- Turns a shaft's rotation into the swing of a toy robot's leg; one sits on each end of the shaft.
- Datum: the gearbox's middle, measured out along the shaft.
- Shaft: 4 mm steel; from 14.6 to 20.7 it has two flats, 3 mm apart, in line with those at its other end.
- The gearbox's bearing ends at 14.5.
- Leg: a plate 2.5 mm thick, inner face at 21.9, with an upright slot 4.2 mm wide. It must be moved 3 mm each way, forward while the other leg goes back.
- Torque: up to 0.15 N m, when a child holds the leg and the drive's clutch slips.
- Speed: 50 rpm, greased.
- It must stay on the shaft without play.
- Needed: 200,000 a year.

A pin sliding in a plastic slot wants a slippery, tough material, so the crank is moulded in acetal with its pin in one piece.

The pin is 4 mm thick and stands 3 mm off centre. At 0.15 N m and mid-swing it pushes with 150/3 = 50 N. The leg's plate takes that 1.45 mm from the pin's root, which gives 50 × 1.45/6.28 = 12 MPa. The push climbs near the swing's ends; acetal bears five times that.

The bore has the shaft's two flats, made 2% tight, so it presses on and can't turn. It is 6.1 mm deep and blind: the crank is pushed home until the shaft meets a floor 1 mm thick, which sets its place. That leaves 0.1 mm to the gearbox's bearing and 0.2 mm to the leg. The flats take the crank either way round, so before the second one is pressed on, its pin must be turned to the side of the shaft opposite the first one's; otherwise both legs swing together.

The hub is 7.6 mm across, 1.8 mm of wall round the shaft. An 11 mm disc, 2 mm thick, carries the pin.

The model, in CadQuery:

```python
"""Crank."""

import math
import cadquery as cq


def tan(angle):
    return math.tan(math.radians(angle))


CORE_DRAFT = 0.6  # ribs and bosses
PLAY = 0.2  # between mouldings that move
LEAD_IN = 0.4  # at the mouths of bores and the ends of shafts
THROW = 3
CRANK_PIN_D = 4
CRANK_X = 14.6
TIGHT = 0.02  # pressed bores are smaller by this share
CRANKSHAFT_D = 4
CRANKSHAFT_LENGTH = 41.4
CRANK_FLATS = 3
TONGUE_X = 21.9
TONGUE_T = 2.5


def turned(profile):
    """The outline (radius, height) revolved about the Z axis."""
    return cq.Workplane("XZ").polyline(profile).close().revolve(360, (0, 0), (0, 1))


def peg(spot, d, root, tip):
    """A pin of diameter d with a lead-in at its tip."""
    return (
        cq.Workplane("XY", origin=(*spot, root))
        .circle(d / 2)
        .extrude(tip - root)
        .faces(">Z")
        .edges()
        .chamfer(LEAD_IN)
    )


def flatted(start, end, grow=0):
    """An end of the crankshaft: its two flats drive a crank, which fits them in two positions, half a turn apart."""
    flats = (
        cq.Workplane("XY", origin=(0, 0, start))
        .rect(6 + 2 * grow, CRANK_FLATS + 2 * grow)
        .extrude(end - start)
    )
    return peg((0, 0), CRANKSHAFT_D + 2 * grow, start, end).intersect(flats)


def make_crank():
    """Pressed on until the shaft meets the floor of its bore."""
    shoulder, top = TONGUE_X - 2.2, TONGUE_X - PLAY
    hub_r = 7.6 / 2
    crank = turned([
        (0, CRANK_X),
        (hub_r - (shoulder - CRANK_X) * tan(CORE_DRAFT), CRANK_X),
        (hub_r, shoulder),
        (11 / 2, shoulder),
        (11 / 2, top),
        (0, top),
    ])
    crank = crank.union(peg((0, THROW), CRANK_PIN_D, top, TONGUE_X + TONGUE_T + LEAD_IN))

    mouth_r = (CRANKSHAFT_D + 0.6) / 2
    mouth = turned([(0, CRANK_X), (mouth_r, CRANK_X), (mouth_r - 0.8, CRANK_X + 0.8), (0, CRANK_X + 0.8)])
    bore = flatted(CRANK_X, CRANKSHAFT_LENGTH / 2, -TIGHT * CRANK_FLATS / 2)
    return crank.cut(bore).cut(mouth)


result = make_crank()
```
